A palletizing arm keeps its load level with a parallelogram. This link is its long side, from a triangle at the elbow to a post on the wrist.

- Pivot distance: 1,350 mm, equal to the arm's.
- The triangle's and the post's mounting faces look toward each other, 58 mm apart across the link. Seen upright with the wrist on the left, the triangle's face is behind the link and the post's in front of it. Each carries a fixed 30 mm pin, so the two pins enter from opposite sides.
- Each pin has a pair of 32006 bearings (55 mm outside, cups and ring 30 mm long together), a 52 mm seal next to its mounting face, and a cap on four M5 screws on a 67 mm circle.
- Force along the link: 5 kN, push and pull, reversing every cycle.
- Room: the elbow's hub, 194 mm across there, lies partly in the link's plane. At the steepest arm position its centre comes within 152 mm of the line between the pivots, on the underside. Above the line there is free space.
- Indoor use; 200 per year.

At 200 a year a 1.35 m link with two bearing eyes is a sand casting. Ductile iron takes the reversing load and holds press-fitted cups.

The elbow decides the shape. A 78 mm deep bar centred on the pivot line would pass the hub by only about 16 mm. I raise the bar so that it runs from 10 mm below the line to 68 mm above, which leaves about 45 mm. The offset costs little: 5 kN at 29 mm bends the bar by 145 N m, and with the direct load the stress is about 9 MPa.

The section is an I, 40 mm wide, with 9 mm flanges, a 10 mm web and four cross ribs. Sideways it would buckle only near 90 kN. Its pockets open to both faces, so they need no cores.

The eyes are 50 mm wide, 4 mm clear of each mounting face. Their cup seats are bored from opposite sides, because the pins enter that way.

The model, in build123d:

```python
"""Front link."""

import math
from collections import namedtuple
from functools import cache
from build123d import *

UPPER_L = 1350
DRAFT = 1.2  # degrees, sand castings
STOCK = 3  # on cast faces that are machined
LEAD = 0.8  # lead-in chamfers
PITCH = {3: 0.5, 4: 0.7, 5: 0.8, 6: 1, 8: 1.25, 10: 1.5, 12: 1.75, 14: 2, 16: 2, 20: 2.5, 24: 3}
HUB = "hub"  # in an outline: the point is the centre of its radius, not a corner


def polar(r, angle, about=(0, 0)):
    return (about[0] + r * math.cos(math.radians(angle)), about[1] + r * math.sin(math.radians(angle)))


def circle_of(d, count, start=0, about=(0, 0)):
    return [polar(d / 2, start + 360 * k / count, about) for k in range(count)]


def oblong(x0, x1, y0, y1, r):
    return [(x0, y0, r), (x1, y0, r), (x1, y1, r), (x0, y1, r)]


GAP = 4  # between two links at a pivot
Pivot = namedtuple("Pivot", "bore outer width cup cage fit spacer_d spacer_l seal_d seal_w eye cap_d cap_t screw screws apart", defaults=[0])
N7 = (-0.039, -0.009)
LINK = Pivot(30, 55, 17, 13, 52, N7, 38, 13, 52, 7, 50, 82, 8, 5, circle_of(67, 4, 45), 4)  # matched 32006 pair, back to back, overhung


def arcs(corners):
    """An anticlockwise outline as its arcs: centre, radius (negative where hollow), heading in, angle turned."""
    nodes = [(Vector(c[0], c[1]), c[2] if HUB in c else 0) for c in corners]
    headings = [math.atan2((b - a).Y, (b - a).X) - math.asin((rb - ra) / (b - a).length)
                for (a, ra), (b, rb) in zip(nodes, nodes[1:] + nodes[:1])]
    found = []
    for k, ((point, hub), corner) in enumerate(zip(nodes, corners)):
        heading, turn, r = headings[k - 1], (headings[k] - headings[k - 1]) % math.tau, corner[2]
        if not hub:
            turn, r = (turn, r) if turn < math.pi else (turn - math.tau, -r)
            point += Vector(-math.sin(heading + turn / 2), math.cos(heading + turn / 2)) * (r / math.cos(turn / 2))
        found.append((point, r, heading, turn))
    return found


def outline(corners, z=0, inset=0):
    """The sketch of an outline with rounded corners, at height z."""
    runs = [[c + Vector((r - inset) * math.sin(a + t * f), -(r - inset) * math.cos(a + t * f), z) for f in (0, 0.5, 1)]
            for c, r, a, t in arcs(corners)]
    edges = []
    for run, following in zip(runs, runs[1:] + runs[:1]):
        edges += [Edge.make_three_point_arc(*run), Edge.make_line(run[2], following[0])]
    return Face(Wire(edges))


def slab(corners, z0, z1, edge=0, parting=0, draft=DRAFT):
    """An outline drawn from z0 to z1 with draft away from the parting, its far edges rounded."""
    levels = [z0, parting, z1] if z0 < parting < z1 else [z0, z1]
    with BuildPart() as form:
        loft([outline(corners, z, abs(z - parting) * math.tan(math.radians(draft))) for z in levels], ruled=True)
        if edge:
            ends = form.faces().filter_by(Plane.XY).sort_by(Axis.Z)
            fillet([e for face, z in ((ends[0], z0), (ends[-1], z1)) if z != parting for e in face.edges()], edge)
    return form.part


def pocket(corners, floor, mouth, edge=4):
    return slab(corners, min(floor, mouth), max(floor, mouth), edge, mouth, 4)


def turned(profile):
    """A profile of (radius, z) revolved about Z."""
    with BuildPart() as form:
        with BuildSketch(Plane.XZ):
            with BuildLine():
                Polyline(*profile, close=True)
            make_face()
        revolve(axis=Axis.Z)
    return form.part


def ring(bore, d, z0, z1):
    return turned([(bore / 2, z0), (d / 2, z0), (d / 2, z1), (bore / 2, z1)])


def boss(at, d, z0, z1, parting=0, draft=2):
    """A round cast boss, d across at the parting."""
    levels = [z0, parting, z1] if z0 < parting < z1 else [z0, z1]
    flank = [(d / 2 - abs(z - parting) * math.tan(math.radians(draft)), z) for z in levels]
    return turned([(0, z0), *flank, (0, z1)]).moved(Pos(*at))


Cut = namedtuple("Cut", "kind way level points size depth", defaults=[9])
PORT_THREAD = 1.5  # a grease port is tapped so many diameters deep, and drilled on
WAYS = {"+X": (1, 0, 0), "-X": (-1, 0, 0), "+Y": (0, 1, 0), "-Y": (0, -1, 0), "+Z": (0, 0, 1), "-Z": (0, 0, -1)}


def places(way, level, points):
    """A place at each point of a face, with z out of the face."""
    k = "XYZ".index(way[1])
    return [Plane((*p[:k], level, *p[k:]), WAYS["+Y" if k == 0 else "+X"], WAYS[way]).location for p in points]


def cutter(cut):
    """What one feature takes away, below z = 0 (a face: above it)."""
    if cut.kind == "flat":
        return Solid.make_box(*cut.size, cut.depth, Plane((-cut.size[0] / 2, -cut.size[1] / 2, 0)))
    if cut.kind == "step":  # a flat that runs out from a shoulder: length, width, and the way that the shoulder faces
        long, wide, facing = cut.size
        return Solid.make_box(long, wide, cut.depth, Plane((0, -wide / 2, 0))).rotate(Axis.Z, facing)
    if cut.kind == "spigot":
        return ring(*cut.size, 0, cut.depth)
    if cut.kind == "slot":
        with BuildSketch() as slot:
            SlotOverall(max(cut.size), min(cut.size), rotation=90 * (cut.size[0] < cut.size[1]))
        return Solid.extrude(slot.face(), (0, 0, -cut.depth))
    r, end = cut.size / 2, -cut.depth
    if cut.kind == "spot":
        return Solid.make_cylinder(r, cut.depth)
    if cut.kind == "seat":
        return turned([(0, 0), (r + LEAD, 0), (r, -LEAD), (r, end), (0, end)])
    if cut.kind == "port":
        core, end = r - PITCH[cut.size] / 2, -PORT_THREAD * cut.size
        return turned([(0, 0), (r, 0), (r, end), (core, end), (core, -cut.depth), (0, -cut.depth - 0.6 * core)])
    if cut.kind in ("tap", "pin"):
        core, floor = (r - PITCH[cut.size] / 2, end - 2 * PITCH[cut.size]) if cut.kind == "tap" else (r - 0.1, end - 1)
        return turned([(0, 0), (r, 0), (r, end), (core, end), (core, floor), (0, floor - core * math.tan(math.radians(20)))])
    return turned([(0, 0), (r, 0), (r, end), (0, end)])


def machine(cuts):
    """Takes the faces, seats and holes off the part that is being built."""
    for cut in cuts:
        tool = cutter(cut)
        add([tool.moved(place) for place in places(cut.way, cut.level, cut.points)], mode=Mode.SUBTRACT)


def both_faces(at, d, z0, z1):
    return [Cut("spot", "-Z", z0, at, d), Cut("spot", "+Z", z1, at, d)]


def around(at, points):
    return [(at[0] + x, at[1] + y) for x, y in points]


def cup_seat(p):
    """The middle of the seat's limits."""
    return round(p.outer + sum(p.fit) / 2, 2)


def cup_inset(p):
    """A cup's thin face lies so far behind the back of its cone; the cage turns there."""
    return p.width - p.cup


def eye_cuts(p, at, way, middle=0):
    """An overhung pivot's eye: the cups' seat, room for the cage and the cap's threads from one side, the seal's seat from the other."""
    out, back = WAYS[way][2], "+Z" if way == "-Z" else "-Z"
    mouth, deep = middle + out * p.eye / 2, p.eye + GAP - p.spacer_l - cup_inset(p)
    relief = [Cut("bore", way, mouth - out * deep, [at], p.cage, cup_inset(p) + 0.5)] * (p.cage > p.seal_d)
    return [*both_faces([at], p.cap_d + 16, middle - p.eye / 2, middle + p.eye / 2),
            Cut("seat", way, mouth, [at], cup_seat(p), deep), *relief, Cut("seat", back, mouth - out * p.eye, [at], p.seal_d, p.eye - deep + 1),
            Cut("tap", way, mouth, around(at, p.screws), p.screw, 2 * p.screw + 2)]


LINK_HALF, LINK_EYE_R = 20, 45
FRONT_TOP, FRONT_UNDER = 68, -10
FRONT_SIDE = [(0, 0, LINK_EYE_R, HUB), (62, -36, 60), (165, FRONT_UNDER, 200), (UPPER_L - 165, FRONT_UNDER, 200), (UPPER_L - 62, -36, 60),
              (UPPER_L, 0, LINK_EYE_R, HUB), (UPPER_L - 48, 28, 20), (UPPER_L - 160, FRONT_TOP, 200), (160, FRONT_TOP, 200), (48, 28, 20)]
FRONT_RIBS = [231, 527, 823, 1119]
FRONT_CUTS = [*eye_cuts(LINK, (0, 0), "-Z"), *eye_cuts(LINK, (UPPER_L, 0), "+Z")]


def levelling_link_form(side, length, pockets, *pads):
    with BuildPart() as form:
        add([slab(side, -LINK_HALF, LINK_HALF, 3), *pads])
        add([boss((x, 0), 2 * LINK_EYE_R - 3, -LINK.eye / 2 - STOCK, LINK.eye / 2 + STOCK) for x in (0, length)])
        add([pocket(corners, s * 5, s * (LINK_HALF + 1)) for corners in pockets for s in (1, -1)], mode=Mode.SUBTRACT)
    return form.part


@cache
def front_link_form():
    low, high, first = FRONT_UNDER + 9, FRONT_TOP - 9, FRONT_RIBS[0] - 5
    end = [(70, -24, 10), (164, low, 200), (first, low, 12), (first, high, 12), (162, high, 190), (70, 26, 10)]
    middle = [oblong(a + 5, b - 5, low, high, 12) for a, b in zip(FRONT_RIBS, FRONT_RIBS[1:])]
    return levelling_link_form(FRONT_SIDE, UPPER_L, [end, *middle, [(UPPER_L - x, y, r) for x, y, r in end[::-1]]])


with BuildPart() as link:
    add(front_link_form())
    machine(FRONT_CUTS)

result = link.part
```
